Each end of a fishing reel's crank grip is closed by a cap, which the angler's palm and fingers press on.

- The grip's middle piece is moulded phenolic and ends in a flat face 21.6 mm across, with half of a small decorative groove round its edge. The cap continues its outline there.
- In that face is a socket, 15.0 mm across at the mouth, tapering to 14.6 mm at its floor, 11 mm deep.
- The cap may stand out no more than 16 mm from the face, and must have no edge that hurts a wet hand.
- It must stay on for good, with no fastener showing.
- Sea water and sun, -10 to 50 °C; same colour and feel as the middle piece.
- Two per reel, 40,000 a year.

To match the middle piece in colour and feel, the cap is phenolic too, compression-moulded. Every surface opens along its axis, so a plain two-part mould makes it without slides.

It stands out 14.5 mm and ends in a 9.5 mm radius, with no edge for the palm. The other half of the groove runs round its mouth, so the joint disappears in it.

A spigot 5 mm long and 14.9 mm across fits the socket. It narrows with the socket's taper and keeps about 0.05 mm all round for glue, which holds it with nothing showing.

Left solid, the cap would be over 20 mm thick at the joint and slow to cure. A core about 10 mm across runs 15 mm in from the spigot's end. It leaves 2 mm or more of wall at the spigot and 3.8 to 4.5 mm at the rounded end.

The model, in FreeCAD:

```python
"""Knob cap."""

from math import atan2, cos, degrees, radians, sin, sqrt, tan

import FreeCAD as App
import Part
from FreeCAD import Vector

knob_socket = 15
knob_l = 67
knob_d = 25
knob_end = 9.5
knob_rings = (12, 19)


def polar(r, angle):
    return Vector(r * cos(radians(angle)), r * sin(radians(angle)), 0)


def turned(edges):
    """Revolves an outline of (r, z) about Z."""
    face = Part.Face(Part.Wire(edges))
    return face.revolve(Vector(0, 0, 0), Vector(0, 0, 1), 360)


def line(a, b):
    return Part.LineSegment(Vector(a[0], 0, a[1]), Vector(b[0], 0, b[1])).toShape()


def arc(a, b, c):
    return Part.Arc(*[Vector(r, 0, z) for r, z in (a, b, c)]).toShape()


knob_seam = knob_rings[1]
hollow = True

neck = Vector(knob_l / 2 - knob_end, 0, 0) + polar(knob_end, 76)
drop = knob_d / 2 - neck.y
belly = (neck.x**2 + drop**2) / (2 * drop)  # radius of the long arc


def knob_r(x):
    """The knob's radius at x from its middle, between the necks."""
    return knob_d / 2 - belly + sqrt(belly**2 - x**2)


# The knob's end beyond the seam
x_mid = (knob_seam + neck.x) / 2
end_mid = Vector(knob_l / 2 - knob_end, 0, 0) + polar(knob_end, 38)
seam_pt = (knob_r(knob_seam), 0)
neck_pt = (neck.y, neck.x - knob_seam)
tip_pt = (0, knob_l / 2 - knob_seam)
cap = turned([
    line((0, 0), seam_pt),
    arc(seam_pt, (knob_r(x_mid), x_mid - knob_seam), neck_pt),
    arc(neck_pt, (end_mid.y, end_mid.x - knob_seam), tip_pt),
    line(tip_pt, (0, 0)),
])

# Half of the ring groove stays at the seam
ring_r = knob_d / 2 - drop * (knob_seam / neck.x) ** 2 + 0.25
cap = cap.cut(Part.makeTorus(ring_r, 0.55))

r = knob_socket / 2 - 0.05
points = [(0, -5), (r - 0.4, -5), (r - 0.08, -4.5), (r, 0), (0, 0)]
socket = turned([line(a, b) for a, b in zip(points, points[1:] + points[:1])])
cap = cap.fuse(socket).removeSplitter()

if hollow:
    # The cavity's wall leans inwards and meets its top in a 3 mm fillet
    lean = degrees(atan2(0.3, 15))
    center = Vector(r - 2.7 - 3 * tan(radians(45 - lean / 2)), 10 - 3, 0)
    wall_end = center + polar(3, lean)
    fillet_mid = center + polar(3, 45 + lean / 2)
    wall_pt = (wall_end.x, wall_end.y)
    top_pt = (center.x, 10)
    cavity = turned([
        line((0, -5), (r - 2.4, -5)),
        line((r - 2.4, -5), wall_pt),
        arc(wall_pt, (fillet_mid.x, fillet_mid.y), top_pt),
        line(top_pt, (0, 10)),
        line((0, 10), (0, -5)),
    ])
    cap = cap.cut(cavity)

result = cap
Part.show(result)
```
